A passenger pulls this lever to free a van door when the battery is dead. It turns on a 9.92 mm sleeve. On the other side of the pivot it carries an 8 mm crank pin, 34 mm out, which lifts the motors over a 58 degree throw. In the locked position the pin lies 22 degrees off straight down, and the handle should stand nearly upright.

The work takes up to 4.5 N m at the pivot, and the hand may be asked for 40 N at most, through a cable that hooks into a 5 mm eye. There is 205 mm of height above the pivot. A gearbox face lies 6 mm behind the lever's front face, and the crank end sweeps across it. Expect a 150 N yank at the eye, in either direction. Damp interior, 3,000 a year.

At 40 N the handle must be at least 113 mm long. I put the eye 175 mm from the pivot, which brings the pull down to 26 N and stays under the height limit.

The gearbox leaves 6 mm, so the lever is 5 thick and flat, laser-cut from plate. The handle is 12 wide. A 150 N yank gives about 24 N m where it runs into the pivot's boss, over 120 mm³: 200 MPa. That calls for S355, with 355 MPa at yield.

Round the pivot the outline widens to 18.4, which leaves enough beside the 10 mm bore: about 110 MPa under the same yank. From there it tapers to a 15 mm round end with an 8 mm seat for the crank pin. Both holes are reamed in one jig, because their distance sets the lock. The handle leans 4 degrees from upright, and R10 fillets blend it into the boss. Bare S355 would rust in the damp and could bind on its sleeve, so the lever is zinc-plated.

The model, in CadQuery:

```python
"""Release lever."""

from math import acos, atan2, cos, degrees, dist, radians, sin
import cadquery as cq

LEVER_W, LEVER_T, LEVER_LEAN = 12, 5, 4
LEVER_L = 175  # to the eye for the emergency cable
CRANK_R = 34
CRANK_ANGLE = -68
CRANK_SEAT_D = 8
PIVOT_D = 10


def polar(radius, angle, centre=(0, 0)):
    return centre[0] + radius * cos(radians(angle)), centre[1] + radius * sin(radians(angle))


def bearing(point, centre):
    return degrees(atan2(point[1] - centre[1], point[0] - centre[0]))


def belt(a, ra, b, rb):
    """Two circles and what lies between their tangents."""
    way, spread = bearing(b, a), degrees(acos((ra - rb) / dist(a, b)))
    return (
        cq.Workplane("XY")
        .moveTo(*polar(ra, way + spread, a))
        .threePointArc(polar(ra, way + 180, a), polar(ra, way - spread, a))
        .lineTo(*polar(rb, way - spread, b))
        .threePointArc(polar(rb, way, b), polar(rb, way + spread, b))
        .close()
    )


def lever_body():
    arm = (
        cq.Workplane("XY")
        .center(*polar(LEVER_L / 2, 90 + LEVER_LEAN))
        .slot2D(LEVER_L + LEVER_W, LEVER_W, 90 + LEVER_LEAN)
        .extrude(LEVER_T)
    )
    return (
        belt((0, 0), 9.2, polar(CRANK_R, CRANK_ANGLE), 7.5)
        .extrude(LEVER_T)
        .union(arm)
        .edges("|Z")
        .edges(cq.selectors.BoxSelector((-10, 5, -1), (10, 15, LEVER_T + 1)))
        .fillet(10)
    )


lever = (
    lever_body()
    .copyWorkplane(cq.Workplane("XY"))
    .pushPoints([polar(LEVER_L, 90 + LEVER_LEAN)])
    .circle(2.5)
    .cutThruAll()
    .pushPoints([(0, 0)])
    .circle(PIVOT_D / 2)
    .cutThruAll()
    .pushPoints([polar(CRANK_R, CRANK_ANGLE)])
    .circle(CRANK_SEAT_D / 2)
    .cutThruAll()
)

result = lever
```
